Front flange of a mower's wheel gearmotor. It bolts to the chassis and holds the output shaft's bearings and seal. Stations run backwards from the mounting face.

- Chassis wall: flat, four M5 screws on a 42 mm circle.
- Seal 20 × 28 × 6, from 1 to 7.
- Needle bearing, 24 outside, from 8 to 20: 2.3 kN.
- Ball bearing, 32 outside, from 36.8 to 43.8: 1.7 kN, and 110 N forwards. A circlip in front of it swings 27 mm.
- Steel ring gear, 52 outside, meets the flange at 34. Its 35.5 H7 bore is open to 45.9 and must be centred; it has a hole for a 3 mm dowel on the 42 circle, midway between an M4 and an M5.
- Four M4 × 90 cap screws enter from the front on the 42 circle, between the M5s, and end at 99. Their heads are plugged.
- Grease inside, wet grass in front.
- 1,500 a year.

Aluminium 6061 turned from bar suits this quantity and resists the wet. The spigot and both bearing seats are cut in one chucking, so the shaft's two bearings line up.

A 1 mm web between 7 and 8 stops the seal from the front and the needle cup from behind. The cup's seat is 23.97, a press fit. Between the bearings the bore opens to 29, which clears the circlip by 1 mm all round.

The ball bearing sits inside the spigot, where only 1.75 mm of wall is left. Alone that would give under 1.7 kN, so the spigot is 35.49 in the ring gear's 35.5 and the steel backs it. A groove near its root takes an O-ring, which keeps grease from the joint.

The M4 heads sit in counterbores 7.5 wide and 9 deep, with room for a plug on each. The M5 threads are 10 deep, twice their diameter.

CAD program (build123d, mm):

```python
"""Flange."""

import math
from build123d import *

BODY_D = 52
EDGE = 0.3  # broken edges
LEAD = 0.5  # lead-in of the spigot's end
SHALLOW_LEAD, SHALLOW_LEAD_L = 0.35, 1  # lead-in of 20 degrees, for rubber and for the long press fit
PRESS = 0.03  # interference of the needle cup
DOWEL_PRESS = 0.02
TAP_DRILL = {2: 1.6, 3: 2.5, 4: 3.3, 5: 4.2, 8: 6.8}
DRILL_POINT = 140  # carbide drills
REAMING, REAMER_ROOM = 0.2, 0.6  # a reamed hole is drilled this much smaller and deeper
FLANGE_L = 34
FLANGE_CHAMFER = 0.6
BOLT_CIRCLE = 42
MOUNT_THREAD, MOUNT_THREAD_L, MOUNT_DRILL_L, MOUNT_SINK_D = 5, 10, 14, 5.6  # chassis face: 4 x M5
MOUNT_ANGLE = 45
TIE_SEAT_AT = 9
TIE_BORE_D = 7.5
TIE_HOLE_D = 4.3
SPIGOT_D = 35.5  # the ring gear's bore, which the spigot centres
FLANGE_SLIP = 0.01  # h6 in the ring gear's H7, so that the steel backs the ball bearing's thin seat
FLANGE_SPIGOT_D = SPIGOT_D - FLANGE_SLIP
O_RING_D, O_RING_CORD = 34, 1  # on the spigot, inside the tie holes, squeezed by a quarter
O_GROOVE_W, O_GROOVE_OFF = 1.5, 0.9  # its groove, and how far that lies from the joint face
DOWEL_D = 3
DOWEL_HOLE_L = 5
DOWEL_ANGLE = 22.5
DOWEL_SEAT_D = DOWEL_D - DOWEL_PRESS
OPENING_D = 28  # takes the seal
SEAL_AT, SEAL_W = 1, 6  # with a dust lip
WEB_BORE, WEB_T = 21, 1  # stops the seal on one side and the needle cup on the other
NEEDLE_BEARING_OD = 24  # outside diameter, once pressed in; its seat in aluminium is 24 R6, drawn at the middle of that band
NEEDLE_AT = SEAL_AT + SEAL_W + WEB_T
NEEDLE_SEAT_D = NEEDLE_BEARING_OD - PRESS
GREASE_ROOM_AT, GREASE_ROOM_D = 21, 29  # between the bearings; it clears the circlip
BALL_OD = 32
BALL_W = 7
BALL_AT = 36.8
SHOULDER_AT = BALL_AT + BALL_W
SPIGOT_END_AT = SHOULDER_AT - EDGE
BASE = (Align.CENTER, Align.CENTER, Align.MIN)


def polar(radius, angle):
    return radius * math.cos(math.radians(angle)), radius * math.sin(math.radians(angle))


def boss(d, start, end):
    with Locations((0, 0, start)):
        Cylinder(d / 2, end - start, align=BASE)


def bore(d, start, end):
    with Locations((0, 0, start)):
        Cylinder(d / 2, end - start, align=BASE, mode=Mode.SUBTRACT)


def funnel(mouth_d, d, mouth, end):
    """A bore's lead-in, from its mouth to where it reaches the diameter d."""
    with Locations(Pos(0, 0, mouth) * Rot(0 if end > mouth else 180, 0, 0)):
        Cone(mouth_d / 2, d / 2, abs(end - mouth), align=BASE, mode=Mode.SUBTRACT)


def rims(part, *places):
    """The circular edges about the axis at each (diameter, z)."""
    circles = part.edges().filter_by(GeomType.CIRCLE)
    return [e for e in circles for d, z in places if abs(2 * e.radius - d) < 1e-3 and (e.arc_center - Vector(0, 0, z)).length < 1e-3]


def point_length(d):
    return d / 2 / math.tan(math.radians(DRILL_POINT / 2))


def blind_hole(d, depth, sink_d, core_d=None, core_depth=None):
    """The room of a countersunk blind hole along +z; a tapped or reamed one goes on at its drill's size."""
    core_d, core_depth = core_d or d, core_depth or depth
    core = [(core_d / 2, depth), (core_d / 2, core_depth)] if core_d < d else []
    with BuildPart(mode=Mode.PRIVATE) as room:
        with BuildSketch(Plane.XZ):
            Polygon((0, 0), (sink_d / 2, 0), (d / 2, (sink_d - d) / 2), (d / 2, depth), *core, (0, core_depth + point_length(core_d)), align=None)
        revolve(axis=Axis.Z)
    return room.part


def dowel_hole(z, way, d):
    """The clocking dowel's hole, from the face at z into the piece (way +1 or -1)."""
    with Locations(Pos(*polar(BOLT_CIRCLE / 2, DOWEL_ANGLE), z) * Rot(0 if way > 0 else 180, 0, 0)):
        add(blind_hole(d, DOWEL_HOLE_L, DOWEL_D + 2 * EDGE, DOWEL_D - REAMING, DOWEL_HOLE_L + REAMER_ROOM), mode=Mode.SUBTRACT)


def o_ring_groove(face, way):
    """In the spigot that stands on the joint face at z = face and points along way."""
    with BuildSketch(Plane.XZ, mode=Mode.PRIVATE) as section:
        with Locations((O_RING_D / 2, face + way * (O_GROOVE_OFF + O_GROOVE_W / 2))):
            Rectangle(O_RING_CORD, O_GROOVE_W, align=(Align.MIN, Align.CENTER))
    revolve(section.sketch, axis=Axis.Z, mode=Mode.SUBTRACT)


with BuildPart() as flange:
    boss(BODY_D, 0, FLANGE_L)
    boss(FLANGE_SPIGOT_D, FLANGE_L, SPIGOT_END_AT)
    o_ring_groove(FLANGE_L, 1)
    bore(WEB_BORE, 0, NEEDLE_AT)
    bore(OPENING_D, 0, SEAL_AT + SEAL_W)
    funnel(OPENING_D + 2 * SHALLOW_LEAD, OPENING_D, 0, SHALLOW_LEAD_L)
    bore(NEEDLE_SEAT_D, NEEDLE_AT, GREASE_ROOM_AT)
    bore(GREASE_ROOM_D, GREASE_ROOM_AT, BALL_AT)
    funnel(NEEDLE_SEAT_D + 2 * SHALLOW_LEAD, NEEDLE_SEAT_D, GREASE_ROOM_AT, GREASE_ROOM_AT - SHALLOW_LEAD_L)
    bore(BALL_OD, BALL_AT, SPIGOT_END_AT)
    chamfer(rims(flange, (BODY_D, 0)), FLANGE_CHAMFER)
    chamfer(rims(flange, (BODY_D, FLANGE_L), (BALL_OD, SPIGOT_END_AT)), EDGE)
    chamfer(rims(flange, (FLANGE_SPIGOT_D, SPIGOT_END_AT)), LEAD)
    with Locations(Rot(180, 0, 0)), PolarLocations(BOLT_CIRCLE / 2, 4):
        CounterSinkHole(TIE_BORE_D / 2, TIE_BORE_D / 2 + EDGE, TIE_SEAT_AT, 90)
        Hole(TIE_HOLE_D / 2)
    with PolarLocations(BOLT_CIRCLE / 2, 4, MOUNT_ANGLE):
        add(blind_hole(MOUNT_THREAD, MOUNT_THREAD_L, MOUNT_SINK_D, TAP_DRILL[MOUNT_THREAD], MOUNT_DRILL_L), mode=Mode.SUBTRACT)
    dowel_hole(FLANGE_L, -1, DOWEL_SEAT_D)

result = flange.part
```
